This is the middle section of a servo motor's housing; it holds the stator core and carries its heat forward. Distances are behind the mounting face; x and y are from the shaft's axis.

1. Front bracket: ends at 10 mm, spigot 53.37 mm across to 12.5 mm.
2. Rear ring: starts at 42.5 mm, spigot 53.97 mm reaching 3.7 mm forward.
3. Both neighbours are 60 mm across, with four 38 mm lobes; lie flush with them.
4. Steel core: 54.09 mm across, from 17.5 to 38.5 mm. Its 2 mm key stands out 1.1 mm at 285°. Torque 1.91 N m, at up to 100 °C.
5. M5 heads, 8.5 mm across, lie between the lobes at 35 mm radius.
6. Four M3 tie screws pass at (16, 26.5) and its quarter turns.
7. Rear face: an M3 earth screw at (−14.8, 25.6), 4.5 mm deep, and a 2 mm spring pin at (−11, −27), 4 mm deep.
8. Top face: two M2 plug screws at 40.5 mm, x ±6.7.
9. 60,000 a year.

The section is the same all along, so it is extruded in 6063-T6 with the key's groove in it, and sawn a little long. Only the ends, bores and holes are machined. The ends are faced to 32.5 mm, square to the bore, because both neighbours seat and seal on them. The outside is painted; bore and ends stay bare for fit and earth.

The core goes in from behind, into a 54 mm bore that ends in a 0.3 mm step at 17.5 mm. Ahead of the step the bore is 53.4 mm, for the front spigot. The core is 0.09 mm tight. At 100 °C aluminium outgrows steel by 11 × 10⁻⁶ × 54 × 80 = 0.05 mm, so 0.04 mm remains to hold the torque and pass the heat, or 0.01 mm with the bore at the top of its H7 limits.

The corners between the lobes have a 6 mm radius. That leaves a 2.4 mm wall over the core and 1.4 mm of air to the M5 heads.

The two plug holes break through into the bore. They lie where the rear ring's spigot covers them from inside.

The part in FreeCAD (millimetres):

```python
"""Frame. z = 0 is the mounting face and z runs forward, so distances behind the face are negative; y is up, toward the plug."""

import FreeCAD as App
import Part
from FreeCAD import Vector
from math import cos, radians, sin, tan

SIDE, LOBE, RELIEF_R, EDGE_R = 60, 38, 6, 1
Z_FRAME = -10
Z_RING = -42.5
LEAD = 0.3
CLEAR = {1.6: 1.9, 2: 2.4, 3: 3.4}
PITCH = {1.6: 0.35, 2: 0.4, 3: 0.5}
LOCK_WASHER = (5.6, 3.1, 1)
TIE_AT = (16, 26.5)
EARTH_PIN_AT, EARTH_PIN, EARTH_PIN_DEPTH = (-11, -27), (2, 16), 4  # ISO 8752: clocks the rear ring and the bracket behind it, and earths that bracket
FRONT_SPIGOT_D = 53.4
TEETH = 12
FIRST_TOOTH = 15
STATOR_D = 54
Z_STACK = -17.5
KEY_W = 2
KEY_X = 26.1
KEY_TOOTH = 9
TOOTH_ANGLES = [FIRST_TOOTH + 360 / TEETH * k for k in range(TEETH)]
EARTH_R, EARTH_ANGLE, EARTH_SCREW_LENGTH = 29.6, 120, 6
TAB_T = 0.5
Z_POWER = -40.5
POWER_SCREW_Y = 6.7


def slope(height, angle):
    return abs(height) * tan(radians(angle))


def polar(radius, angle):
    return radius * cos(radians(angle)), radius * sin(radians(angle))


def pinwheel(point):
    """The same place on each of the four lobes."""
    x, y = point
    return [(x, y), (-y, x), (-x, -y), (y, -x)]


TIE_SPOTS = pinwheel(TIE_AT)
EARTH_SPOT = polar(EARTH_R, EARTH_ANGLE)
POWER_SCREW_SPOTS = [(POWER_SCREW_Y, SIDE / 2, Z_POWER), (-POWER_SCREW_Y, SIDE / 2, Z_POWER)]
EARTH_THREAD = EARTH_SCREW_LENGTH - TAB_T - LOCK_WASHER[2] + 0.8


def lobed(z):
    """The body's section: four lobes with relieved corners."""
    tip, flank = SIDE / 2, LOBE / 2
    edge, relief = tip - EDGE_R, flank + RELIEF_R
    side = flank - EDGE_R
    e, r = EDGE_R * cos(radians(45)), RELIEF_R * cos(radians(45))
    quarter = [
        Part.LineSegment(Vector(tip, -side, z), Vector(tip, side, z)),
        Part.Arc(Vector(tip, side, z), Vector(edge + e, side + e, z), Vector(edge, flank, z)),
        Part.LineSegment(Vector(edge, flank, z), Vector(relief, flank, z)),
        Part.Arc(Vector(relief, flank, z), Vector(relief - r, relief - r, z), Vector(flank, relief, z)),
        Part.LineSegment(Vector(flank, relief, z), Vector(flank, edge, z)),
        Part.Arc(Vector(flank, edge, z), Vector(side + e, edge + e, z), Vector(side, tip, z)),
    ]
    edges = [c.toShape().rotated(Vector(0, 0, 0), Vector(0, 0, 1), 90 * k) for k in range(4) for c in quarter]
    return Part.Face(Part.Wire(edges))


def half_section(*points):
    """A half section through the axis, from (radius, z) corners."""
    corners = [Vector(r, 0, z) for r, z in points]
    return Part.Face(Part.makePolygon(corners + corners[:1]))


def drilled_depth(size, thread):
    """How deep the tap drill's full diameter goes."""
    return thread + 1.5 * PITCH[size] + 0.05


def tapped_hole(size, thread):
    """A blind tapped hole that goes up from z = 0."""
    core, depth = (size - PITCH[size]) / 2, drilled_depth(size, thread)
    section = half_section((0, 0), (size / 2, 0), (size / 2, thread), (core, thread), (core, depth), (0, depth + slope(core, 20)))
    return section.revolve(Vector(0, 0, 0), Vector(0, 0, 1), 360)


FRAME_BORE = [(STATOR_D / 2 + LEAD, Z_RING), (STATOR_D / 2, Z_RING + LEAD), (STATOR_D / 2, Z_STACK), (FRONT_SPIGOT_D / 2, Z_STACK),
              (FRONT_SPIGOT_D / 2, Z_FRAME - LEAD), (FRONT_SPIGOT_D / 2 + LEAD, Z_FRAME)]


def keyway():
    """The extruded groove that clocks the core"""
    length, width = 2 * KEY_W, KEY_W + 0.1
    groove = Part.makeBox(length, width, -Z_RING, Vector(KEY_X + 0.3 - length / 2, -width / 2, Z_RING))
    groove = groove.makeFillet(0.4, [e for e in groove.Edges if e.BoundBox.ZLength > 1])
    return groove.rotated(Vector(0, 0, 0), Vector(0, 0, 1), TOOTH_ANGLES[KEY_TOOTH])


frame = lobed(Z_FRAME).extrude(Vector(0, 0, Z_RING - Z_FRAME))
bore = half_section((0, Z_RING), *FRAME_BORE, (0, Z_FRAME))
frame = frame.cut(bore.revolve(Vector(0, 0, 0), Vector(0, 0, 1), 360))
for x, y in TIE_SPOTS:
    frame = frame.cut(Part.makeCylinder(CLEAR[3] / 2, SIDE, Vector(x, y, -SIDE)))
frame = frame.cut(keyway())
frame = frame.cut(tapped_hole(3, EARTH_THREAD).translated(Vector(*EARTH_SPOT, Z_RING)))
frame = frame.cut(Part.makeCylinder(EARTH_PIN[0] / 2, EARTH_PIN_DEPTH, Vector(*EARTH_PIN_AT, Z_RING)))
for spot in POWER_SCREW_SPOTS:
    frame = frame.cut(Part.makeCylinder(1, 6, Vector(*spot), Vector(0, -1, 0)))

result = frame.removeSplitter()
Part.show(result)
```
